Each finger of a toy gripper swings on two parallel links, and this part covers and carries them from one face; a matching part does so from the other. Take the inner link's pivot on the gripper's mid-plane as datum, x forward, y outward. The outer pivot is at (0, 12). Both links are 7.6 mm thick there with 3.25 mm holes, swing from 27° inward to 12° outward, and, pegs apart, are nowhere over 10.4 mm thick under this part. The palm's body rises to 10 mm from the mid-plane and ends at y = −13.4. Its wing runs on to y = −4.2, or to 1.8 behind x = −3.8, and has its face 5.5 mm from the mid-plane, with a 2.2 mm locating hole, 2.8 mm deep, at (−5.8, −3); a 2.3 mm screw at (−1.5, −9) goes through to the other part. Just outside the wing, behind the links, the two parts meet at the mid-plane. Under one of each gripper's two copies, a drive link, lying 5.2 to 8.2 mm from the mid-plane, sits loosely on a peg of the inner link, 8 mm from its pivot and 34° outward of it. It pulls with up to 24 N and must not slip off. 100,000 a year, two in each gripper.

Separate link pins would be small, easily lost pieces. Here they grow from the part itself: two 3 mm stubs that reach to 0.2 mm from the mid-plane, where those of the opposite part face them. So one screw closes the whole joint.

The part is a shell in ABS, 7 mm deep with 2 mm walls, injection moulded and parted at its rim. Round each stub a boss comes down to 4 mm from the mid-plane and leaves the link 0.2 mm of play.

The drive link needs no clip. A short rib follows the peg's path at 8.4 mm from the mid-plane, 0.2 mm above the link, and holds it on over the whole swing. The rim is cut away where the link passes. A 2.1 mm peg in the palm's wing keeps the part from turning about its screw, whose head sits in a well.

CAD program (CadQuery, mm):

```python
"""Knuckle top. The brief's datum, the inner pivot on the mid-plane, is at (67, 25, 0) here; z points from the mid-plane to this part."""

import math
import cadquery as cq

RIB = 1.2
DRAFT = 0.7
PLAY = 0.2
PEG_D, PEG_LENGTH, PEG_BOSS_D = 2.2, 2.5, 4.4
CLEAR_D, HEAD_ROOM_D = 2.6, 5.3
WELL_D, SEAT = 7.6, 2
WING_T = 5.5
KNUCKLE_T, KNUCKLE_SCREW, KNUCKLE_PEG = 12.5, (65.5, 16), (61.2, 22)
INNER_PIVOT, OUTER_PIVOT, LINK, LINK_PIN_D, LINK_HALF = (67, 25), (67, 37), 38.5, 3, 3.8
JAW_GAP = 48
JAW_OFFSET = 7.5
JAW_SLACK = 3
DRIVE_ARM = 8
DRIVE_SKEW = 34
DRIVE_Z = (5.2, 8.2)
LINK_OPEN, LINK_SHUT = (math.degrees(math.asin((gap / 2 + JAW_OFFSET - INNER_PIVOT[1]) / LINK)) for gap in (JAW_GAP + JAW_SLACK, 0))


def level(z):
    return cq.Workplane("XY", origin=(0, 0, z))


def outline(z, corners):
    """A closed wire at z through corners (x, y, radius)."""
    points, arcs = [cq.Vector(x, y, 0) for x, y, _ in corners], []
    for k, (_, _, radius) in enumerate(corners):
        here = points[k]
        back = (points[k - 1] - here).normalized()
        on = (points[(k + 1) % len(points)] - here).normalized()
        half = math.acos(back.dot(on)) / 2
        reach = radius / math.tan(half)
        crown = here + (back + on).normalized() * (radius / math.sin(half) - radius)
        arcs.append([(p.x, p.y) for p in (here + back * reach, crown, here + on * reach)])
    wire = level(z).moveTo(*arcs[-1][2])
    for start, middle, end in arcs:
        wire = wire.lineTo(*start).threePointArc(middle, end)
    return wire.close()


def strip(a, b, width, z):
    """A rib's plan from a to b, at z."""
    along = (b[0] - a[0], b[1] - a[1], 0)
    middle = ((a[0] + b[0]) / 2, (a[1] + b[1]) / 2, z)
    return cq.Workplane(cq.Plane(middle, along, (0, 0, 1))).rect(math.hypot(*along), width)


def polar(radius, angle, centre=(0, 0)):
    return centre[0] + radius * math.cos(math.radians(angle)), centre[1] + radius * math.sin(math.radians(angle))


face = [(60.5, 12, 2.5), (69.5, 12, 2.5), (76, 17.5, 3), (88.5, 26, 4), (87, 42.5, 7), (65, 42.5, 7), (59.5, 30, 6)]
rim, top = WING_T, KNUCKLE_T
depth = top - rim
floor = top - RIB
drive_top = DRIVE_Z[1] + PLAY
pivots = [INNER_PIVOT, OUTER_PIVOT]

# Half shell
skin = outline(rim, face).extrude(depth, taper=DRAFT).faces(">Z").edges().fillet(1.8)
core = outline(rim, face).offset2D(-2, "intersection").extrude(depth - 2, taper=DRAFT)
part = skin.cut(core)

# Stop that reaches to the mid-plane
envelope = skin.union(outline(rim, face).extrude(-rim, taper=DRAFT))
stop = level(floor).moveTo(60.4, 30.1).rect(4.8, 5.8).extrude(-floor, taper=DRAFT)
part = part.union(stop.intersect(envelope))

# Room for the drive, and the rib above it
drive_room = (
    level(rim)
    .polyline([(70, 10), (95, 10), (95, 25), (71, 25)])
    .close()
    .extrude(drive_top - rim, taper=DRAFT)
)
rib_ends = [polar(DRIVE_ARM + 2.4, angle + DRIVE_SKEW, INNER_PIVOT) for angle in (LINK_SHUT - 10, LINK_OPEN + 5)]
part = part.cut(drive_room).union(strip(*rib_ends, RIB, floor).extrude(drive_top - floor))

# Link pivots: bosses, pins and the recesses above them
bosses = level(floor).pushPoints(pivots).circle(6.4 / 2).extrude(LINK_HALF + PLAY - floor, taper=DRAFT)
pins = (
    level(LINK_HALF + 1)
    .pushPoints(pivots)
    .circle(LINK_PIN_D / 2)
    .extrude(0.2 - (LINK_HALF + 1))
    .faces("<Z")
    .edges()
    .chamfer(0.3)
)
recesses = level(top).pushPoints(pivots).circle(3.2 / 2).extrude(LINK_HALF + 2 - top, taper=DRAFT)
part = part.union(bosses).union(pins).cut(recesses)

# Mark in the outer face
part = part.cut(strip((78.5, 35), (83, 31), 1.4, top).extrude(-0.6))

# Peg
peg_boss = level(floor).moveTo(*KNUCKLE_PEG).circle(PEG_BOSS_D / 2).extrude(rim - floor, taper=DRAFT)
peg = (
    level(rim)
    .moveTo(*KNUCKLE_PEG)
    .circle((PEG_D - 0.1) / 2)
    .extrude(-PEG_LENGTH)
    .faces("<Z")
    .edges()
    .chamfer(0.3)
)
part = part.union(peg_boss.intersect(skin)).union(peg)

# Counterbored well that reaches from the shell's outer face to its rim
well = level(floor).moveTo(*KNUCKLE_SCREW).circle((WELL_D + depth / 40) / 2).extrude(rim - floor, taper=DRAFT)
head_room = (
    level(top + 1)
    .moveTo(*KNUCKLE_SCREW)
    .circle((HEAD_ROOM_D + depth / 40) / 2)
    .extrude(rim + SEAT - (top + 1), taper=DRAFT)
)
clearance = level(rim + SEAT).moveTo(*KNUCKLE_SCREW).circle(CLEAR_D / 2).extrude(-SEAT)
part = part.union(well.intersect(skin)).cut(head_room).cut(clearance)

result = part
```
